This shaft joins a small robot's drive wheel to the last gear of its gearbox. Positions are along the shaft from the outside of the gearbox's wall, on the wheel's side, positive into the box.

- Main bush: bore 4.06, from −5.6 to 0.
- Box wall: 0 to 1.8, with a 4.6 mm hole.
- Gear: plastic, bore 2.95, from 2.0 to 11.6; teeth of 14.4 mm pitch radius and 20° pressure angle, from 9.9 to 13.8. It is fitted from inside, after the shaft has come in through the main bush.
- End bush: bore 3.06, from 11.8 to 14.8.
- Wheel: plastic, bore 3.95, from −7.0 outward to −15.6, with a tapered end beyond. It is pushed on last.
- Torque between gear and wheel: 0.27 N m at most.
- Side load: 20 N at −9.3.
- The wheel may float along the shaft's line by 0.5 mm at most.
- Wet floors and hair; no upkeep.
- 120,000 a year.

120,000 simple round pieces a year suit cold heading, which forms the shoulder without cutting. Stainless 304 stands wet floors without plating that the bushes would wear off.

The shaft is 30.6 mm long, 4 mm thick through the main bush and 3 mm from the gear onward. The step matters for assembly: both seats are knurled to carry torque into plastic, and the gear's knurl must pass the main bush without scoring it.

A collar, 6.4 mm across and 1.2 mm thick, fills the gap between wheel and bush.  With the gear's hub on the other side of the wall it limits the float to 0.4 mm.

Against the side load the end bush holds 20 × 6.5/16.1 = 8.1 N, which bends the 3 mm end at 8.1 × 11.1/2.65 = 34 MPa. At full torque the gear's teeth push with 270/14.4/cos 20° = 20 N, only 1.45 mm from the middle of the end bush. That bush takes 18 N of it, so it holds up to 26 N, but the bending at the step grows by only 20 × 1.45/16.1 × 5.0/2.65 = 3 MPa, to 37 MPa at most. Torque adds 51 MPa of shear. Both stresses are low for this steel. One blow extrudes the thin end, a second upsets the collar, rolling adds the knurls, and tumbling removes burrs.

The part in CadQuery (millimetres):

```python
"""Axle. Headed, with a collar. Its knurls are not drawn: they run from -15 to -8 under the wheel and from 2.8 to 11 under the gear. The gear's seat is stepped down, so that its knurl passes the bush."""

import cadquery as cq

BOX_FLOOR = 1.8
END_PLAY = 0.2
AXLE_D = 4.0
AXLE_END_D = 3.0
AXLE_Z = (-16.0, 14.6)
COLLAR = (6.4, 1.2)
BUSH = (6.0, 5.6)


def round_piece(points):
    """A section (r, z), revolved about Z."""
    return cq.Workplane("XZ").polyline(points).close().revolve(360, (0, 0), (0, 1))


COLLAR_Z = (-BUSH[1] - END_PLAY - COLLAR[1], -BUSH[1] - END_PLAY)
AXLE_STEP = [(AXLE_D / 2, BOX_FLOOR + END_PLAY - 0.6), (AXLE_END_D / 2, BOX_FLOOR + END_PLAY + 0.2)]
AXLE_PROFILE = [
    (0, AXLE_Z[0]), (AXLE_D / 2 - 0.4, AXLE_Z[0]), (AXLE_D / 2, AXLE_Z[0] + 0.4), (AXLE_D / 2, COLLAR_Z[0]), (COLLAR[0] / 2, COLLAR_Z[0]),
    (COLLAR[0] / 2, COLLAR_Z[1]), (AXLE_D / 2, COLLAR_Z[1]), *AXLE_STEP, (AXLE_END_D / 2, AXLE_Z[1] - 0.4), (AXLE_END_D / 2 - 0.4, AXLE_Z[1]), (0, AXLE_Z[1])]

result = round_piece(AXLE_PROFILE)
```
